The left cover of a bench machine is 1.21 mm steel, too thin to hold threads for a window hinge. This piece goes behind it, and should also stiffen the narrow strip of cover there.

- Datum: y rearward from the machine's front, z up from the bench. The cover's inner face is at x -86.8.
- Hinge screws, M3 x 6, come from outside through a 0.9 leaf and the cover, at y 54.5, z 241.5, 286.5 and 331.5.
- The window opening runs from z 222 to 351 and ends at y 45.3. A notch in the cover begins at y 65.3 from z 125 to 200, and at y 67.6 from there to z 221.
- A deck lies above at z 353.
- The window weighs 0.4 kg, with its centre of mass about 120 mm from the hinge.
- It must stay in place when the hinge is taken off.
- 150 a year; the cover is powder coated last.

The window's moment is 0.4 x 9.81 x 0.12 = 0.47 N·m. Shared by the outer screws, 90 mm apart, that is about 5 N, so strength hardly matters and thread length does. In 3.04 mm sheet each M3 has six full turns, and the 6 mm screw reaches right through.

The post is a flat DC01 strip, laser cut, then drilled and tapped in a jig. The same steel as the cover lets it be spot welded on, so it stays put without the hinge and is coated in the same pass. Its three threads are plugged for that, as powder would clog them.

It is 18 mm wide, y 46 to 64, and fills the strip between window and notch without showing at either edge. It runs from z 160 to 350. The hinge alone would need less, but the extra length at the bottom carries it well past z 222, where the cover is weakest: only 22 mm is left there between the window's lower corner and the notch's upper one.

CAD program (OpenSCAD, mm):

```openscad
// Hinge post. Takes the hinge's screws, and stiffens the left wall between the window and the feeder's notch.

$fn = 96;

SHEET = 1.21;
SHEET_THICK = 3.04;
WIDTH = 176;
HALF = WIDTH / 2;
INNER = HALF - SHEET;
WINDOW_Z = 286.5;
HINGE_Y = 45;
HINGE_HOLES = 19;
HINGE_PITCH = 45;
HINGE_POST_Y = [46, 64];
HINGE_POST_Z = [160, 350];
HINGE_SCREW_D = 3;

// A rectangle from u[0] to u[1] and from v[0] to v[1].
module span(u, v, radius) {
    translate([u[0] + radius, v[0] + radius])
        offset(r = radius)
            square([u[1] - u[0] - 2 * radius, v[1] - v[0] - 2 * radius]);
}

module post() {
    translate([-INNER, 0, 0])
        rotate([90, 0, 90])
            linear_extrude(height = SHEET_THICK)
                difference() {
                    span(HINGE_POST_Y, HINGE_POST_Z, 2);
                    for (n = [-1:1])
                        translate([HINGE_Y + HINGE_HOLES / 2, WINDOW_Z + n * HINGE_PITCH])
                            circle(d = HINGE_SCREW_D);
                }
}

post();
```
